A short upright shaft is wanted for the wavelength drive of a spectrophotometer. An arm on top turns it through 11 degrees, and a carrier with the diffraction grating hangs below. The angle between arm and grating must be the same in every instrument, since 0.037 degrees is one nanometre.

From the lower end of the shaft's bush, upwards:

- 0 to 13.9 mm: bush, 8 mm bore.
- 14 to 19 mm: arm, 8 mm bore, with an M3 set screw at mid-thickness.
- 0 to -6.5 mm: carrier, 6 mm bore, with an M3 set screw at -3.25 mm. Its top bears on the bush's lower end. The grating's glass starts at -7 mm.

Both set screws point the same way. A return spring pulls on the arm with 3 N, 20 mm from the axis, and a cam answers at 48 mm with 3 x 20 / 48 = 1.3 N. Both push the shaft towards the same side of the bush. We make 1,000 instruments a year, one shaft in each.

The shaft's real task is to pass an angle from arm to grating. Both are clamped by set screws on flats, so I put the two flats in line and mill them in one set-up. Their agreement then doesn't depend on a fitter. The flats alone don't hold the angle to a nanometre, though: across a set screw's 2 mm tip, 0.037 degrees is 2 x tan 0.037° = 0.0013 mm, and an M3 thread has at least 0.02 mm of play. What is left must be trimmed in each instrument, at the adjusting screws of the monochromator's mirrors, with the lamp lit.

It is turned from 303 stainless steel, with journal and tenon cut in one chucking so that the grating runs true to the bush. The journal is 7.95 mm, 0.05 mm under the bore. That needs no grinding, because spring and cam together press it to one side with about 3 + 1.3 = 4.3 N and the play stays taken up.

The tenon is 5.97 mm across and 6 mm long, and ends 1 mm above the glass. Its shoulder lies level with the carrier's top. Carrier below and arm above enclose the bush with 0.1 mm of end play, so no collar or clip is needed.

Each flat is 5 mm long, 3 mm from the axis for the arm and 2.25 mm for the carrier. Chamfers at both ends help assembly.

CAD program (CadQuery, mm):

```python
"""Grating shaft."""

import cadquery as cq

SHAFT_D = 8
PLAY = 0.05
SHAFT_FLAT = 3
TENON_D, TENON_L, TENON_PLAY, TENON_FLAT = 6, 6, 0.03, 2.25
BUSH_Z = 79.5
ARM_Z = 93.5
ARM_T = 5
SET_FLAT = 5


d, tenon, top = SHAFT_D - PLAY, TENON_D - TENON_PLAY, ARM_Z + ARM_T - BUSH_Z

shaft = (
    cq.Workplane("XY")
    .circle(d / 2)
    .extrude(top)
    .faces(">Z")
    .edges()
    .chamfer(0.5)
    .faces("<Z")
    .workplane()
    .circle(tenon / 2)
    .extrude(TENON_L)
    .faces("<Z")
    .edges()
    .chamfer(0.4)
)

flat = cq.Workplane("XY").box(SHAFT_D, SHAFT_D, 2 * SET_FLAT, centered=(False, True, True))
shaft = shaft.cut(flat.translate((SHAFT_FLAT, 0, top)))
shaft = shaft.cut(flat.translate((TENON_FLAT, 0, -TENON_L)))

result = shaft
```
